The port battery hatch is yours. It closes an opening in a gloss black, gently domed deck and should look like part of it. Coordinates in mm: x forward from the stern, y to port, z up from the keels.

Opening corners are (298, 105), (520, 101), (520, 160) and (298, 174), radius 12. Follow the given deck surface, z about 258 near the knob. Around the opening lies a sponge gasket on a seat at z = 239, 6 thick and to be squeezed to 4. A bought knob, head 36 x 7 with an M6 x 25 stud, goes at (326, 139); its thread in the seat starts at z = 239. A separate hook is bonded inside the fore end. A separate spacer, 16 across with a 6.8 bore, is bonded under the knob's recess, round the stud, and reaches down to z = 243; the gasket is broad enough there to lie under all of it.

The battery's grip reaches z = 254 between x = 362 and 438, y = 125 and 139. Sun, rain, wet hands. We build 200 a year.

A shallow domed cover that must match a painted deck suits vacuum forming in ABS, trimmed at the skirt and lacquered. The wall is 2.5 mm.

The top follows the deck surface, and a skirt runs down to z = 243, where it squeezes the gasket to 4 mm. At its foot the skirt stands 0.6 mm inside the opening all round. It leans in 2.6° going up, which releases it from the tool and lets the hatch tilt in on its hook. The visible gap grows to over a millimetre at the surface. The top edge is rounded at 3.5 mm so that the sheet does not thin at a sharp corner.

The knob sits in a round recess with a flat floor, 37 mm across, at z = 256.5. From there the stud reaches about 7.5 mm into its thread, more than its own diameter. The sides slope at 45° and give fingers room. The stud's hole is 6.8 mm; the spacer under it presses on the gasket and keeps out the rain that gathers in the recess. Over the battery's grip about 2 mm stays free.

The part in FreeCAD (millimetres):

```python
"""Port hatch."""

import math
import FreeCAD as App
import Part
from FreeCAD import Vector

STATIONS = [
    (-1, 0, 190, 0, 212, 0), (1, 55, 191, 26, 212, 10), (4, 105, 193, 52, 212, 20), (7, 146, 196, 76, 214, 32), (16, 181, 207, 95, 224, 43),
    (55, 186, 228, 100, 240, 46), (105, 192, 250, 100, 258, 46), (150, 194, 273, 99, 278, 46), (195, 196, 297, 98, 300, 46), (260, 196, 327, 97, 328, 46),
    (345, 193, 370, 95, 366, 46), (435, 185, 422, 92, 410, 46), (500, 178, 460, 90, 440, 46), (540, 173, 483, 89, 460, 46), (578, 169, 502, 87, 478, 46),
    (614, 165, 519, 83, 494, 43), (643, 151, 530, 70, 504, 32), (657, 113, 535, 50, 506, 20), (673, 60, 539, 26, 506, 10), (691, 0, 541, 0, 506, 0)]
DRAFT = 2.6
SLOPE = math.tan(math.radians(DRAFT))
LEDGE_Z = 218
LEDGE = 7
SIDE_Z = 258
SPINE = 38
SPINE_WIDTH = 150
MOUTH_Z = 236
PODS = [(98, 150, 78, 54, 23), (582, 138, 78, 54, 29)]  # corner pods: x, y, half length, half width, rise
FOAM_T, FOAM_SQUEEZE = 6, 2
HATCH = [(298, 105), (520, 101), (520, 160), (298, 174)]
HATCH_R, HATCH_GAP, HATCH_WALL, KNOB_AT, KNOB_Z, KNOB = 12, 0.6, 2.5, (326, 139), 256.5, (36, 7)
SEAT_Z = 239
SKIRT_Z = SEAT_Z + FOAM_T - FOAM_SQUEEZE
UP = Vector(0, 0, 1)


def blend(points, t, closed=True):
    """The point at t on the cubic B-spline of these control points."""
    i, n = math.floor(t), len(points)
    f = t - i
    weights = (1 - f) ** 3, 3 * f ** 3 - 6 * f * f + 4, -3 * f ** 3 + 3 * f * f + 3 * f + 1, f ** 3

    def pick(k):
        if closed or 0 <= k < n:
            return points[k % n]
        return points[0] + (points[1] - points[0]) * k if k < 0 else points[-1] + (points[-1] - points[-2]) * (k - n + 1)

    return sum((pick(i - 1 + k) * (w / 6) for k, w in enumerate(weights)), Vector())


def both_sides(half):
    return [Vector(x, -y, 0) for x, y in half] + [Vector(x, y, 0) for x, y in half[-2:0:-1]]


def inset(ring, by, z=0):
    return [Vector(p.x, p.y, z) + UP.cross(ring[(k + 1) % len(ring)] - ring[k - 1]).normalize() * by for k, p in enumerate(ring)]


def shrink(ring, dx, dy):
    x0, x1, y1 = min(p.x for p in ring), max(p.x for p in ring), max(p.y for p in ring)
    return [Vector(p.x + dx * (x0 + x1 - 2 * p.x) / (x1 - x0), p.y * (1 - dy / y1), p.z) for p in ring]


def spline(points, start, end):
    """The cubic spline through these points at parameters 0, 1, 2..., with these derivatives at its ends."""
    last = len(points) - 1
    ways, ratios = [start], [0.0]
    for k in range(1, last):
        ratios.append(1 / (4 - ratios[-1]))
        ways.append(((points[k + 1] - points[k - 1]) * 3 - ways[-1]) * ratios[-1])
    ways.append(end)
    for k in range(last - 1, 0, -1):
        ways[k] = ways[k] - ways[k + 1] * ratios[k]
    inner = [(points[k] + ways[k] * (1 / 3)) * 2 - points[k + 1] + ways[k + 1] * (1 / 3) for k in range(1, last)]
    poles = [points[0], points[0] + start * (1 / 3)] + inner + [points[-1] - end * (1 / 3), points[-1]]
    curve = Part.BSplineCurve()
    curve.buildFromPolesMultsKnots(poles, [4] + [1] * (last - 1) + [4], [float(k) for k in range(last + 1)], False, 3)
    return curve.toShape()


def two_halves(points):
    """The closed curve through these points as two edges, which meet amidships."""
    n, first = len(points), len(points) // 4 - 1
    ways = [((points[(k + 1) % n] - points[k - 1]) * 8 - points[(k + 2) % n] + points[k - 2]) * (1 / 12) for k in range(n)]
    runs = (range(first, n - first + 1), range(-first, first + 1))
    return Part.Wire([spline([points[k] for k in run], ways[run[0]], ways[run[-1]]) for run in runs])


def surface(net):
    """Rows of points on a net's surface, each with its outward normal."""
    rings, e = net(), 0.0001
    columns = [([blend(r, k / 2) for r in rings], [blend(r, k / 2 + e) for r in rings]) for k in range(2 * len(rings[0]))]
    rows = []
    for t in (j / 4 for j in range(4 * len(rings) - 3)):
        points = [blend(a, t, False) for a, _ in columns]
        rows.append([(p, ((blend(b, t, False) - p) * (1 / e)).cross((blend(a, t + e, False) - p) * (1 / e)).normalize())
                     for p, (a, b) in zip(points, columns)])
    return rows


def skin(net, depth=0):
    """The solid inside a net's surface, that much below it."""
    rows = [[p - normal * depth for p, normal in row] for row in surface(net)]
    for k in (0, -1):
        rows[k] = [Vector(p.x, p.y, round(rows[k][0].z, 3)) for p in rows[k]]
    return Part.makeLoft([two_halves(row) for row in rows], True, False, False, 8)


RIM, MOUTH = (both_sides([s[k:k + 2] for s in STATIONS]) for k in (0, 2))


def bell(s):
    return math.cos(math.pi * min(abs(s), 1) / 2) ** 2


def deck_top(p):
    spine = SPINE * bell(p.y / SPINE_WIDTH) * (1 - ((p.x - 345) / 365) ** 4)
    return SIDE_Z + spine + sum(rise * bell(math.hypot((p.x - x) / long, (abs(p.y) - y) / wide) ** 2) for x, y, long, wide, rise in PODS)


def deck_net():
    def lift(ring, share, low=LEDGE_Z):
        return [Vector(p.x, p.y, low + (deck_top(p) - low) * share) for p in ring]

    wall = inset(RIM, LEDGE)
    shoulder, coaming = shrink(wall, 58, 30), shrink(MOUTH, -18, -16)
    side = [inset(wall, -0.9, 190), inset(wall, -0.9, 200), inset(wall, 0.5, 220), lift(shrink(wall, 6, 4), 0.55), lift(shrink(wall, 26, 11), 0.92)]
    top = [lift([a + (b - a) * (k / 5) for a, b in zip(shoulder, coaming)], 1) for k in range(6)]
    lip = [lift(MOUTH, 1), lift(shrink(MOUTH, 1.5, 1), 0.5, MOUTH_Z), *(lift(shrink(MOUTH, d, d), 0, MOUTH_Z) for d in (3, 11, 20))]
    return side + top + lip


def polygon(corners, r, z=0, by=0):
    """A polygon with round corners at that height, grown by so much."""
    points = [Vector(x, y, z) for x, y in corners]
    n = len(points)
    normals = [(points[(k + 1) % n] - points[k]).cross(UP).normalize() for k in range(n)]
    arcs = []
    for k, p in enumerate(points):
        a, b = normals[k - 1], normals[k]
        centre = p - (a + b) * (r / (1 + a.dot(b)))
        middle = (a + b).normalize()
        arcs.append([centre + way * (r + by) for way in (a, middle, b)])
    edges = []
    for k, arc in enumerate(arcs):
        edges.append(Part.Arc(*arc).toShape())
        edges.append(Part.LineSegment(arc[2], arcs[(k + 1) % n][0]).toShape())
    return Part.Wire(edges)


def hatch_plan(by=0, z=0):
    return polygon(HATCH, HATCH_R, z, by)


def hatch_body(depth=0, below=0):
    by, z, height = SLOPE * below - HATCH_GAP - depth, SKIRT_Z - below, 50
    body = Part.makeLoft([hatch_plan(by, z), hatch_plan(by - SLOPE * height, z + height)], True, True)
    body = body.common(skin(deck_net, depth))
    crown = [edge for face in body.Faces if isinstance(face.Surface, Part.BSplineSurface) for edge in face.Edges]
    rim = [edge for edge in crown if sum(edge.isSame(other) for other in crown) == 1]
    body = body.makeFillet(HATCH_WALL + 1 - depth, rim)
    dish = Part.makeCone(KNOB[0] / 2 + 0.5 + depth / 2.4, KNOB[0] / 2 + 12.5 + depth / 2.4, 12, Vector(*KNOB_AT, KNOB_Z - depth))
    return body.cut(dish)


def make_port_hatch():
    """The separate hook at its fore end catches under the gasket's seat; the knob draws its skirt down on the gasket."""
    hatch = hatch_body().cut(hatch_body(HATCH_WALL, 4))
    return hatch.cut(Part.makeCylinder(3.4, 4 * HATCH_WALL, Vector(*KNOB_AT, KNOB_Z - 2 * HATCH_WALL)))


result = make_port_hatch()
Part.show(result)
```
